The breaker, contactors and safety relay of a solar cell tester need a carrier that stands on a shelf in its cabinet and faces a technician at the rear door. Measured from the shelf's top and the middle of the device face, a 300 mm mounting rail lies 105 mm up and two 300 mm wire ducts, 25 mm wide and 40 mm deep, lie at 18 and 192 mm, all with M4 screws 284 mm apart, while the shelf has three M4 threads 130 mm apart, 16 mm in front of that face. The load is 1.7 kg, centred about 50 mm behind the face; the way in from the door is 213 mm high, one door post stands 400 mm to the side of the middle, where an arm must pass to boards in front, and 150 carriers are needed a year.

Nothing is welded to this plate, so 2 mm galvanised sheet, laser cut and bent, needs no paint. Its 310 mm width covers the rail and ducts with 5 mm to spare at each end, and leaves 400 - 155 = 245 mm for the arm.

The 28 mm foot turns forward, because behind the plate the lower duct would cover its screws. The devices tip the plate back over the foot's bend: 17 N x 54 mm / 12 mm = 77 N, or 26 N for each of three screws.

The upright is 208 mm high and ends just above the upper duct. A 14 mm flange stiffens its top edge. It stops short of the foot screws' line at 16 mm, so a straight 2.5 mm key can come down to them.

Six 5.4 mm holes take M4 clinch nuts. Rail and ducts are then screwed on from the door, with no loose nut to hold in front.

CAD program (CadQuery, mm):

```python
"""Gear plate. x counts from the cabinet's middle, so the middle of the device face lies at x = -105; y counts from that face toward the door, z from the shelf's top."""

import cadquery as cq

T2 = 2
CLEAR = {3: 3.4, 4: 4.5, 5: 5.5, 6: 6.6, 8: 9}
CLINCH_HOLE = {3: 4.2, 4: 5.4, 5: 6.4, 6: 8.7}
GEAR_PLATE = (310, 208)
GEAR_SCREW_X = (-130, 0, 130)
DIN_X = -105
DIN_H = 105
DUCT_H = (18, 192)
DIN_SCREWS = 284

GEAR_FIX = [(x, -16) for x in GEAR_SCREW_X]
DIN_FIX = [(x, z) for z in (DIN_H, *DUCT_H) for x in (-DIN_SCREWS / 2, DIN_SCREWS / 2)]

plate = (
    cq.Workplane("YZ", origin=(DIN_X, 0, 0))
    .polyline([
        (-28, 0),
        (0, 0),
        (0, GEAR_PLATE[1]),
        (-14, GEAR_PLATE[1]),
        (-14, GEAR_PLATE[1] - T2),
        (-T2, GEAR_PLATE[1] - T2),
        (-T2, T2),
        (-28, T2),
    ])
    .close()
    .extrude(GEAR_PLATE[0] / 2, both=True)
)

# The bends: inner radius, then outer radius
plate = plate.edges("|X and >>Y[-2]").fillet(T2)
plate = plate.edges("|X and >Y").fillet(2 * T2)

gear_holes = (
    cq.Workplane("XY", origin=(DIN_X, 0, 0))
    .pushPoints(GEAR_FIX)
    .circle(CLEAR[4] / 2)
    .extrude(T2)
)
din_holes = (
    cq.Workplane("XZ", origin=(DIN_X, 0, 0))
    .pushPoints(DIN_FIX)
    .circle(CLINCH_HOLE[4] / 2)
    .extrude(T2)
)

result = plate.cut(gear_holes).cut(din_holes)
```
